The right front paw of our toy rabbit is split into two halves, and this is the visible one. Use x outboard from the centre plane, y aft and z up from the floor.

The halves meet on x = 25.3 − 0.17z. The inner half brings two 2.2 × 8 mm thread-forming screws, pointing outboard: one at y −19.8, z 7.5, with its head on x = 19.5 and the half's own boss ending at x = 21.1; the other at y −5.7, z 12, head on x = 15.9, boss ending at x = 17.5.

Between the halves a pivot tab is held by its tang, 3.6 mm thick, from x = 17.5 to 21.1, with a 4.85 mm eye round the second screw. It rises to a pivot at z 32.9. Where it leaves the paw the tang spans y −7.3 to −0.1, in a slot of the inner half that keeps it from turning about the screw. The tang must be gripped tight, and seen from the side it should not show where it leaves the paw.

The paw stands on hard floors and carries up to 25 N. It is assembled in the factory, 150,000 a year.

ABS takes thread-forming screws and gives a good coloured surface, so this is a moulded shell with 1.6 mm walls, parted on the leaning seam.

Two bosses, 4.7 mm across with pilots of about 1.8 mm, reach inward past the seam to meet the screws. The upper one goes through the tab's eye and so locates it. It stops at x = 17.7, 0.2 mm short of the inner half's boss, so the screw closes on the tang and not on the boss. Two crossed ribs of 1.1 mm, with their edges at x = 21.1, back the tang from outside. The screw enters the upper boss by 15.9 + 8 − 17.7 = 6.2 mm. Less 0.4 mm of lead-in and 1.8 mm of point, 4.0 mm of full thread holds, on π × 2.2 × 4.0 = 28 mm² of ABS. Even the paw's whole 25 N would load that with only 0.9 MPa.

A rounded shoulder rises above the paw's flat top and hides the tab where it comes out. Its inner side is cut away to leave the tab room. A solid shoulder would be up to 3.6 mm thick where the walls are 1.6 mm, and would sink on the visible face. So it is cored 2 mm deep from its inner side, at x = 21.15, which leaves a wall of 1.6 mm; the core lies along the mould's pull, and the pocket doesn't show from outside. The cut for the tab begins at y −8.2, 0.9 mm ahead of the tang. With a gap of only 0.3 mm the shoulder's front would be 2.2 mm thick, and would overhang the pocket and catch on the core. The paw's flat top stays whole under the pocket.

Two whole toes and half of the front one are moulded on. The sole rises by 1° from the seam for draft.

The part in CadQuery (millimetres):

```python
"""Front leg outer right. It is drawn with x outboard and mirrored at the end, so that outboard is -x in the result."""

import cadquery as cq
from math import atan2, cos, degrees, hypot, pi, radians, sin, sqrt, tan


def polar(centre, radius, angle):
    return centre[0] + radius * cos(radians(angle)), centre[1] + radius * sin(radians(angle))


def bearing(start, end):
    return degrees(atan2(end[1] - start[1], end[0] - start[0]))


DRAFT = 1
BOSS_DRAFT = 0.6
RIB = 1.1
PILOT = 1.8
BOSS = 4.7
TAB_X = (19, 21.1)
TAB_BACK = 17.5
# z, front, rear and depth of the leg's sections
LEG_ROWS = [(-1, -29.5, -1.8, 14.2), (4, -26.7, -0.4, 13.1), (9, -23.6, 0.9, 11.5), (14, -20.1, 2, 9.2),
            (19, -16.9, 2.7, 6.9), (26, -13.3, 3, 4.2)]
LEG_SEAM, LEG_LEAN, LEG_TOP, LEG_WALL = 25.3, 0.17, 24.4, 1.6
LEG_SCREWS = [(-19.8, 7.5), (-5.7, 12)]
LEG_TOES, TOE_R, TOE_HIGH = (0, 40, 78), 2.5, 6
TANG = (-7.3, -0.1)
LEG_CAP = (6.1, 5.3, 3.6)  # half sizes in y, z and x


def shrunk(rim, by):
    """The points of a rim, moved inward."""
    around = zip(rim[-1:] + rim[:-1], rim, rim[1:] + rim[:1])
    return [polar(point, by, bearing(before, after) + 90) for before, point, after in around]


def oval(centre, half_a, half_b):
    return [(centre[0] + half_a * cos(k * pi / 5), centre[1] + half_b * sin(k * pi / 5)) for k in range(10)]


def prism(points, start, end):
    """A front view outline, extruded along -y."""
    return cq.Workplane("XZ").workplane(offset=start).polyline(points).close().extrude(end - start)


def dome(rim, apex, height, seam, wall=0):
    """A sculpted half body, lofted from its rim up to its apex; with a wall, the room inside it.
    seam: the height of the rim's plane. A negative height hangs below that plane."""
    edge, top, contours = shrunk(rim, wall), height - wall * (1 if height > 0 else -1), []
    for step in range(11):
        h = sin(radians(8.7 * step))
        size = sqrt(1 - h**3) * (1 - 0.03 * h)
        points = [cq.Vector(seam + h * top, apex[0] + (a - apex[0]) * size, apex[1] + (b - apex[1]) * size) for a, b in edge]
        spline = cq.Edge.makeSpline(points, periodic=True, parameters=list(range(len(points) + 1)))
        contours.append(cq.Wire.assembleEdges([spline]))
    return cq.Workplane(obj=cq.Solid.makeLoft(contours))


def arch(start, end, rise):
    """Half an ellipse over a chord. Its ends lean in, for draft."""
    start, end, rise = cq.Vector(*start), cq.Vector(*end), cq.Vector(*rise)
    middle, half = (start + end) * 0.5, (end - start) * 0.5
    lean = 0.035 * rise.Length / half.Length
    points = [middle - half * (cos(t) * (1 - lean * sin(t))) + rise * sin(t) for t in (k * pi / 10 for k in range(11))]
    ways = [(half * lean + rise * way) * (pi / 10) for way in (1, -1)]
    spline = cq.Edge.makeSpline(points, ways, parameters=list(range(11)), scale=False)
    return cq.Wire.assembleEdges([spline, cq.Edge.makeLine(end, start)])


def rib(at, angle, start, end):
    """A rib across a post, that grows toward the wall that carries it."""
    grow = 2 * (end - start) * tan(radians(BOSS_DRAFT))
    return (
        cq.Workplane("YZ", origin=(start, *at))
        .slot2D(2 * 3.1 + RIB, RIB, angle)
        .workplane(offset=end - start)
        .slot2D(2 * 3.1 + RIB + grow, RIB + grow, angle)
        .loft(ruled=True)
    )


def post(at, d, start, end):
    """A post that grows toward the wall that carries it."""
    return cq.Workplane("YZ", origin=(start, *at)).circle(d / 2).extrude(end - start, taper=-BOSS_DRAFT)


def pilot(at, start, end, d=PILOT):
    """A cored hole for a thread-forming screw, with a lead-in."""
    r = d / 2 + 0.03
    return (
        cq.Workplane("XY", origin=(0, *at))
        .polyline([(start, 0), (start, r + 0.2), (start + 0.4, r), (end, r - (end - start - 0.4) * tan(radians(BOSS_DRAFT))), (end, 0)])
        .close()
        .revolve(360, (0, 0), (1, 0))
    )


def leg_seam(z):
    return LEG_SEAM - LEG_LEAN * z


def leg_body(wall=0):
    """One half of the leg's cone, with sole and top; with a wall, the room in it."""
    arches = [
        arch((leg_seam(z), front + 1.15 * wall, z), (leg_seam(z), rear - wall, z), (depth - wall, 0, 0))
        for z, front, rear, depth in LEG_ROWS
    ]
    rise, top = 20 * tan(radians(DRAFT)), LEG_TOP - wall
    sole = [(leg_seam(wall) + 20 * way, wall + rise * abs(way)) for way in (-1, 0, 1)]
    lid = [(45, top - 1), (leg_seam(top), top), (5, top)]
    return cq.Workplane(obj=cq.Solid.makeLoft(arches)).intersect(prism(sole + lid, -10, 40))


def leg_toe(angle):
    """A round toe with an elliptic nose, on the outer side of the seam."""
    ends = []
    for z, front, rear, depth in LEG_ROWS[0:3:2]:
        wide, long = depth - 1.8, (rear - front) / 2 - 1.8
        ends.append(cq.Vector(leg_seam(z) + wide * sin(radians(angle)), (front + rear) / 2 - long * cos(radians(angle)), z))
    way = (ends[1] - ends[0]).normalized()
    out = cq.Vector(0, way.z, -way.y).normalized()
    long, nose = 2 + (TOE_HIGH + 2.5) / way.z, 4.5
    toe = (
        cq.Workplane(cq.Plane(ends[0] - way * 2, out, out.cross(way)))
        .lineTo(TOE_R + 0.02 * (long - nose), 0)
        .lineTo(TOE_R, long - nose)
        .spline(
            [(TOE_R * cos(k * pi / 12), long - nose + nose * sin(k * pi / 12)) for k in range(1, 7)],
            tangents=[(-0.02, 1), (-1, 0)],
            includeCurrent=True,
        )
        .close()
        .revolve(360, (0, 0), (0, 1))
    )
    rise = 20 * tan(radians(DRAFT))
    return toe.intersect(prism([(leg_seam(0), 0), (leg_seam(0) + 20, rise), (leg_seam(20) + 20, 20), (leg_seam(20), 20)], -10, 40))


def leg_cap():
    """The round shoulder that hides the tab."""
    seam, middle = leg_seam(LEG_TOP), (sum(TANG) / 2, LEG_TOP - 0.5)
    rim = oval(middle, *LEG_CAP[:2])
    cap = dome(rim, middle, LEG_CAP[2], seam).union(dome(rim, middle, -LEG_CAP[2], seam))
    cap = cap.intersect(prism([(10, LEG_TOP + 0.3), (seam, LEG_TOP), (30, LEG_TOP - 0.7), (30, 35), (10, 35)], -10, 20))
    front = middle[0] - LEG_CAP[0] + LEG_WALL
    room = (
        cq.Workplane("XY", origin=(0, 0, 20))
        .polyline([(seam, front), (15, front - (seam - 15) * tan(radians(DRAFT))), (15, 10), (seam, 10)])
        .close()
        .extrude(15)
    )
    # a pocket that faces the tab leaves the shoulder no thicker than the shell
    pocket = dome(rim, middle, LEG_CAP[2], seam, LEG_WALL).intersect(
        prism([(20, LEG_TOP + 0.1), (30, LEG_TOP + 0.3), (30, 35), (20, 35)], -10, 20)
    )
    return cap.cut(room).cut(pocket)


# the screw draws the tab against these ribs
bosses = rib(LEG_SCREWS[1], 0, TAB_X[1], 40).union(rib(LEG_SCREWS[1], 90, TAB_X[1], 40))
# the upper boss bears on the tab
for at, start in zip(LEG_SCREWS, (leg_seam(LEG_SCREWS[0][1]) - 2.9, TAB_BACK + 0.2)):
    bosses = bosses.union(post(at, BOSS, start, 40)).cut(pilot(at, start, 40))

leg = leg_body()
for angle in LEG_TOES:
    leg = leg.union(leg_toe(angle))
leg = leg.union(leg_cap())
leg = leg.cut(leg_body(LEG_WALL).cut(bosses))

# all that lies on the inner side of the leg's seam, in the front view
inner_side = prism([(leg_seam(-10), -10), (leg_seam(-10) - 40, -10), (leg_seam(40) - 40, 40), (leg_seam(40), 40)], -10, 40)
leg = leg.union(bosses.intersect(inner_side))

result = leg.mirror("YZ")
```
